Design the upright pin on which the rear axle of a tiller-steered site vehicle turns. Heights are from the floor.

- Axle: 32 mm, pressed through the pin crosswise at 205 mm. The wheel hubs and a collar on the axle leave 60 mm of room for the pin there.
- Seal: 50 mm lip, from 428 to 436 mm.
- Two tapered roller bearings, 40 mm bore and 19 mm wide, start at 436 and 750 mm. An M40 x 1.5 lock nut above the upper one sets them.
- Tiller hub: 30 mm bore, from 782 to 814 mm, driven by a parallel key 8 x 7 x 22 in line with the axle, and clamped down by an M8 screw in the pin's end.
- The axle carries 6 kN. Cornering adds 3 kN sideways at the floor, and a kerb strike doubles that.
- It works in wet grit below the seal. 120 a year.

The worst place is the lower bearing, where the pin is only 40 mm thick. A kerb strike bends it there with 6 kN × 0.445 m = 2.7 kN m, or about 425 MPa. S355 would yield, so the pin is 42CrMo4, turned from bright bar that is already quenched and tempered. Bar thick enough for the pin's 56 mm yields at 650 MPa, 1.5 times the stress; annealed bar could bend.

It steps down from bottom to top, so every bearing, seal and nut passes over its top end:
- 56 mm at the axle, which leaves 12 mm of steel on each side of the 32 mm cross hole
- 50 mm under the seal, ending in the shoulder that the lower bearing rests on
- 40 mm for both bearings and the thread, with a run-out groove below the thread
- 30 mm for the tiller hub

The corner where the 40 mm seat meets the lower bearing's shoulder has a 1 mm radius, the most that the bearing's own corner clears. Cornering bends it there with 3 kN × 0.436 m = 1.3 kN m, or 208 MPa, to one side and then the other, and a sharp corner would raise this about fourfold, enough to start a crack. The radius is rolled after turning, since even so it raises the stress about 2.5 times.

The keyway is 4 mm deep. The pin ends 0.5 mm below the hub's top, so its end screw clamps the hub and not the pin. The axle's hole is reamed last for the press fit, and the pin is zinc-plated with its seats masked.

The part in CadQuery (millimetres):

```python
"""Kingpin."""

import math
import cadquery as cq

WHEEL_R = 205
SHELF_Z = 428
TAPER = (40, 68, 19)  # tapered roller bearing 32008
TAPER_FILLET = 1  # the most that the bearing's corner clears; rolled after turning
SEAL_D = 50
SEAL_T = 8
KINGPIN_D, KINGPIN_FOOT, KINGPIN_END_D, UPPER_BEARING_Z = 56, 175, 30, 750
TILLER_HUB_Z = (782, 814)
TILLER_KEY = (8, 7, 22)
KEY_SEAT = 4
AXLE_D = 32
PITCH = {3: 0.5, 4: 0.7, 5: 0.8, 6: 1, 8: 1.25, 10: 1.5, 12: 1.75}
RELIEF = (4, 1.2)


def tan(angle):
    return math.tan(math.radians(angle))


def turned(*corners):
    """A round piece from half its section: (radius, z) corners."""
    return cq.Workplane("XZ").polyline(corners).close().revolve(360, (0, 0, 0), (0, 1, 0))


def tapped(d, depth):
    """A blind tapped hole down from z = 0, with the tap drill's run-on and point."""
    core, run = (d - PITCH[d]) / 2, depth + 3 * PITCH[d]
    return turned((0, 0), (d / 2, 0), (d / 2, -depth), (core, -depth), (core, -run), (0, -run - core / tan(59)))


def relief(r, z):
    """Corners of the run-out groove under a fine thread that starts at z."""
    width, depth = RELIEF
    return (r, z - width), (r - depth, z - width), (r - depth, z), (r, z)


KINGPIN_THREAD = (UPPER_BEARING_Z + TAPER[2], TILLER_HUB_Z[0])
KEY_PLACE = cq.Plane((0, KINGPIN_END_D / 2 - KEY_SEAT, sum(TILLER_HUB_Z) / 2), (0, 0, 1), (0, 1, 0))


def make_tiller_key():
    width, height, length = TILLER_KEY
    return cq.Workplane(KEY_PLACE).slot2D(length, width).extrude(height)


r, end, seat, shoulder, top = TAPER[0] / 2, (KINGPIN_END_D - 0.03) / 2, SHELF_Z + SEAL_T, TILLER_HUB_Z[0], TILLER_HUB_Z[1] - 0.5
kingpin = turned(
    (0, KINGPIN_FOOT),
    (KINGPIN_D / 2 - 2, KINGPIN_FOOT),
    (KINGPIN_D / 2, KINGPIN_FOOT + 2),
    (KINGPIN_D / 2, SHELF_Z - 7),
    (KINGPIN_D / 2 - 1, SHELF_Z - 6),
    (SEAL_D / 2, SHELF_Z - 6),
    (SEAL_D / 2, seat - 1),
    (SEAL_D / 2 - 1, seat),
    (r, seat),
    *relief(r, KINGPIN_THREAD[0]),
    (r, shoulder - 1.2),
    (r - 1.2, shoulder),
    (end, shoulder),
    (end, top - 1),
    (end - 1, top),
    (0, top),
)
bearing_corner = cq.selectors.BoxSelector((-r - 0.5, -r - 0.5, seat - 0.5), (r + 0.5, r + 0.5, seat + 0.5), boundingbox=True)
kingpin = kingpin.edges(bearing_corner).fillet(TAPER_FILLET)

axle_hole = cq.Workplane("XZ", origin=(0, 0, WHEEL_R)).circle(AXLE_D / 2).extrude(KINGPIN_D, both=True)
result = (
    kingpin
    .cut(make_tiller_key())
    .cut(tapped(8, 16).translate((0, 0, top)))
    .cut(axle_hole)
)
```
